- Holds a servo motor beside a gear, at the right distance, and closes the gears' grease room.
- Datum: the gear's axis; x toward the motor's axis, in mm.
- Gears: module 1, 54 and 46 teeth, so 50 between axes. The motor's pilot must lie within a zone of 0.04.
- Shaft seal on the gear's axis: 40 outside, 7 wide.
- Motor at (50, 0): flange 60 square, pilot 50, four screws M4 on a circle of 70, at 45°.
- Gear case behind: M4 threads at (−24, ±27) and (50, ±36), dowels of 4 at (−36, 0) and (86, 0). Its grease room has a radius of 31 round the gear's axis and 27 round the motor's, with straight sides at y = ±27 between them. Paper gaskets go on both sides.
- Room: radius 44 round each axis.
- Motor torque up to 1.9 N m. Grease on one side, 400 a year.

Accuracy matters here more than strength: 1.9 N m hardly loads a plate, but the gears need their 50 mm. I laser-cut the blank from 6061-T6. The seal's seat, the motor's pilot and both dowel holes are then cut in one set-up, so the distance doesn't depend on a second clamping.

Thickness is 8 mm. That takes the whole 7 mm seal and leaves an 8 mm thread for each of the motor's M4 screws. Those threads go right through, and two of them open into the grease room, so the screws need sealing thread lock.

The outline is two rounds of radius 42 mm joined by straight sides, 2 mm clear of the room. The case's screws at (50, ±36) keep nearly 4 mm of metal outside their holes. The dowel holes are reamed 0.03 mm over size, so the plate slips on and off pins that stay in the case.

CAD program (FreeCAD, mm):

```python
"""J4 motor plate."""

import math
import FreeCAD as App
import Part
from FreeCAD import Vector

CLEARANCE = {3: 3.4, 4: 4.5, 5: 5.5, 6: 6.6, 8: 9, 10: 11, 16: 17}
LEAD_IN = 0.5
DOWEL_PLAY = 0.03

# AC servo motor 200 W 400 V, 60 frame
J45_MOTOR_PILOT, J45_MOTOR_PCD, J45_MOTOR_M = 50, 70, 4
J4_GEAR_MODULE, J4_GEAR_TEETH, J4_PINION_TEETH = 1, 54, 46
J4_SEAL = (25, 40, 7)
CASE_LOBE_R = 42
J4_PLATE_T = 8
J4_PLATE_SCREWS, J4_PLATE_DOWELS = [(-24, 27), (-24, -27), (50, 36), (50, -36)], [(-36, 0), (86, 0)]


def polar(r, angle):
    return r * math.cos(math.radians(angle)), r * math.sin(math.radians(angle))


def ring(pcd, n, start=0):
    return [polar(pcd / 2, start + 360 * k / n) for k in range(n)]


def seat(x, d):
    """A round recess through the plate, with a lead-in at the top."""
    r, c = d / 2, LEAD_IN
    bore = Part.makeCylinder(r, J4_PLATE_T, Vector(x, 0, 0))
    mouth = Part.makeCone(r, r + c, c, Vector(x, 0, J4_PLATE_T - c))
    return bore.fuse(mouth)


def holes(spots, d, x=0):
    """Like holes through the plate."""
    return [Part.makeCylinder(d / 2, J4_PLATE_T, Vector(x + u, v, 0)) for u, v in spots]


J4_OFFSET = J4_GEAR_MODULE * (J4_GEAR_TEETH + J4_PINION_TEETH) / 2


def lobes(r):
    """Two rounds, on the gear's axis and on the motor's, and what lies between them."""
    a, b = Vector(0, -r, 0), Vector(J4_OFFSET, -r, 0)
    c, d = Vector(J4_OFFSET, r, 0), Vector(0, r, 0)
    edges = [
        Part.LineSegment(a, b).toShape(),
        Part.Arc(b, Vector(J4_OFFSET + r, 0, 0), c).toShape(),
        Part.LineSegment(c, d).toShape(),
        Part.Arc(d, Vector(-r, 0, 0), a).toShape(),
    ]
    return Part.Face(Part.Wire(edges))


J4_PLATE_CUTS = [
    seat(0, J4_SEAL[1]),  # lip seal's seat
    seat(J4_OFFSET, J45_MOTOR_PILOT),  # motor's pilot
    *holes(ring(J45_MOTOR_PCD, 4, 45), J45_MOTOR_M, J4_OFFSET),  # motor
    *holes(J4_PLATE_SCREWS, CLEARANCE[4]),  # gear case
    *holes(J4_PLATE_DOWELS, 4 + DOWEL_PLAY),  # dowels
]

result = lobes(CASE_LOBE_R).extrude(Vector(0, 0, J4_PLATE_T)).cut(J4_PLATE_CUTS)
Part.show(result)
```
